Plugs from a robot's control cabinet end on a removable 6 mm plate, and this part joins that plate to the open end of a steel box on the robot's base. The box is 250 x 150 mm outside with 8 mm walls, and its corners have a radius of 16 mm outside and 8 inside. From the box's middle, the plate's sockets and battery hatch reach 122 mm sideways and 67 mm up, and their backs and leads stand inside the box. The plate is cut to suit this part and comes off for wiring, held by M6 x 16 screws. Loads are those of plugs being pushed in and levered out by hand. The base stands indoors in dust, and 120 are made a year.

The box's 8 mm wall is too narrow for M6 threads, so the frame carries them outside it. It is 286 x 186 mm, which puts a flange 18 mm wide round the box. The six threads lie 83 mm above and below the middle, 8 mm beyond the box's outer face, so no screw enters the space where the leads lie. They stand at the middle and 125 mm to each side.

The opening is the box's own inside, 234 x 134 mm with 8 mm corners, so no ledge catches the leads.

At 10 mm thick the frame takes all the thread that an M6 x 16 screw has left under a 6 mm plate. It is laser cut from S235, to be welded to the box, and tapped in a jig.

The model, in CadQuery:

```python
"""Socket frame."""

import cadquery as cq

# socket box
BOX_W, BOX_H, BOX_WALL, BOX_R = 250, 150, 8, 16

FRAME_W, FRAME_H, FRAME_T, FRAME_CORNER = 286, 186, 10, 8
FRAME_SCREWS = [(x, y) for x in (-125, 0, 125) for y in (-83, 83)]

opening = (
    cq.Workplane("XY")
    .rect(BOX_W - 2 * BOX_WALL, BOX_H - 2 * BOX_WALL)
    .extrude(FRAME_T)
    .edges("|Z")
    .fillet(BOX_R - BOX_WALL)
)

result = (
    cq.Workplane("XY")
    .rect(FRAME_W, FRAME_H)
    .extrude(FRAME_T)
    .edges("|Z")
    .fillet(FRAME_CORNER)
    .cut(opening)
    .cut(cq.Workplane("XY").pushPoints(FRAME_SCREWS).circle(6 / 2).extrude(FRAME_T))
)
```
